- The moving part of a self-sealing SF6 filling valve. It opens when the filling nozzle pushes it in, and shuts by itself.
- Datum: mounting face, z positive outward.
- Valve body: brass, with a bore Ø8 from z 30 to a flat seat at z −12.
- Chamber behind the seat: Ø14.5, floor at z −32, with a Ø5 gas passage in the middle of the floor.
- Seal: O-ring 7 × 2.5, to be squeezed by a fifth against the seat. It must not be blown off while gas flows.
- Spring: 10 outside, 7.4 inside, standing on the chamber floor. It gives 42 N at 15.5 mm length.
- Lift 3 mm, with gas still flowing at full lift.
- The nozzle's pin meets the poppet at z 10.
- Clean, dry gas at 0.04 MPa; used a few times in its life.
- One per switch, 2,000 switches a year.

This is a small turned piece in a brass valve, so I make it of free-cutting brass too, on the bar.

A Ø13.5 head runs in the Ø14.5 chamber and leaves half a millimetre all round for gas. In front of it a 2 mm groove holds the 2.5 mm ring. When the head shuts, the ring is squeezed by 0.5 mm, the fifth that is asked. A barb of Ø7.8 in front of the groove keeps the ring on its Ø7 seat in the gas stream. A short cone leads the ring over it, and the barb into the Ø8 bore.

The stem is Ø7, which leaves 12 mm² of annulus for filling, and ends at z 10.

The Ø7 tail guides the spring and ends at z −29, so it stops on the floor after 3 mm. There it would cover the Ø5 passage. A slot 2.5 wide and 3 deep across its end lets the gas through.

CAD program (build123d, mm):

```python
"""Valve poppet."""

from build123d import *

VALVE_THREAD = (16, 12)
VALVE_BORE = 8
CHAMBER_D = 14.5
CHAMBER_L = 32
POPPET_LIFT, POPPET_BACK, POPPET_SLOT = 3, -16.5, (2.5, 3)
POPPET_GROOVE_W, BARB_D, BARB_LAND, BARB_LEAD = 2, 7.8, 0.3, 1.2  # a barb keeps the ring on the open poppet
VALVE_SEAT = -VALVE_THREAD[1]
POPPET_RING = (7, 2.5)
ON_FACE = (Align.CENTER, Align.CENTER, Align.MIN)


def stepped(start, *steps):
    """A turned body along z from start; each step is (diameter, the z at which it ends)."""
    points, z = [(0, start)], start
    for diameter, end in steps:
        points += [(diameter / 2, z), (diameter / 2, end)]
        z = end
    with BuildPart() as body:
        with BuildSketch(Plane.XZ):
            Polygon(*points, (0, z), align=None)
        revolve(axis=Axis.Z)
    return body.part


def end_edge(body, end):
    """The outer edge of a turned body's lower (0) or upper (-1) end."""
    return body.edges().filter_by(GeomType.CIRCLE).group_by(Axis.Z)[end].sort_by(SortBy.RADIUS)[-1]


def poppet_blank():
    """Tail, head, ring groove, barb, and the stem that the filling hose pushes in"""
    stem, crest = VALVE_BORE - 1, VALVE_SEAT + BARB_LAND
    with BuildPart() as blank:
        add(stepped(
            POPPET_LIFT - CHAMBER_L, (7, POPPET_BACK), (CHAMBER_D - 1, VALVE_SEAT - POPPET_GROOVE_W), (POPPET_RING[0], VALVE_SEAT), (BARB_D, crest), (stem, 10),
        ))
        with Locations((0, 0, crest)):
            Cone(BARB_D / 2, stem / 2, BARB_LEAD, align=ON_FACE)  # leads the ring on, and the barb into the bore
        chamfer([end_edge(blank, 0), end_edge(blank, -1)], 0.3)
    return blank.part


with BuildPart() as poppet:
    add(poppet_blank())
    with Locations((0, 0, POPPET_LIFT - CHAMBER_L)):
        Box(10, *POPPET_SLOT, align=ON_FACE, mode=Mode.SUBTRACT)  # lets gas pass when the tail is on its stop

result = poppet.part
```
